- Holds a rubber ring on a drone's landing skid, close to the leg. The ring keeps the middle of the skid off the ground when the skid bends or lands on a ridge.
- Skid: drawn tube, 12 mm across, pushed through from one end.
- Rubber ring: cut from 27 mm tube with a 20 mm bore, 7 mm long. It must not creep sideways off its seat, and must be replaceable by hand.
- The leg's fitting ends 1 mm short of the hub. Outward along the skid there is free room.
- Worst load: 285 N across the skid, if two of these take a hard landing on one side.
- Mud, water, sun, -20 to +45 °C.
- 160 a year, in view.

A small round spool is a lathe part: turned, grooved and bored in one chucking, so the seat runs true to the bore, then faced to length. Aluminium 6061-T6 is light, turns cleanly and can be anodised in a colour against weather.

The seat is 20.6 mm across, so the 20 mm ring is stretched by 0.6 mm and grips. Flanges 1.5 mm thick and 22 mm across stand 0.7 mm above the seat at each side: enough to stop the rubber creeping, low enough to roll it over by hand. The groove is 7 mm wide, like the ring, which makes the hub 10 mm long.

The bore is 12.1 mm right through, so the hub slides along the drawn tube to its place and a film of glue fits in the gap. Even 285 N on 12 × 10 mm is only 2.4 MPa.

The part in CadQuery (millimetres):

```python
"""Ring hub."""

import cadquery as cq

TUBE_PLAY = 0.1
SKID_D = 12
RING = (27, 10, 22, 20)
HUB_FLANGE = 1.5
BUFFER_STRETCH = 0.6
size = RING

_, length, flange, bore = size
groove = (
    cq.Workplane("XY")
    .workplane(offset=HUB_FLANGE)
    .circle(flange)
    .circle((bore + BUFFER_STRETCH) / 2)
    .extrude(length - 2 * HUB_FLANGE)
)
hub = (
    cq.Workplane("XY")
    .circle(flange / 2)
    .circle((SKID_D + TUBE_PLAY) / 2)
    .extrude(length)
    .cut(groove)
)

result = hub
```
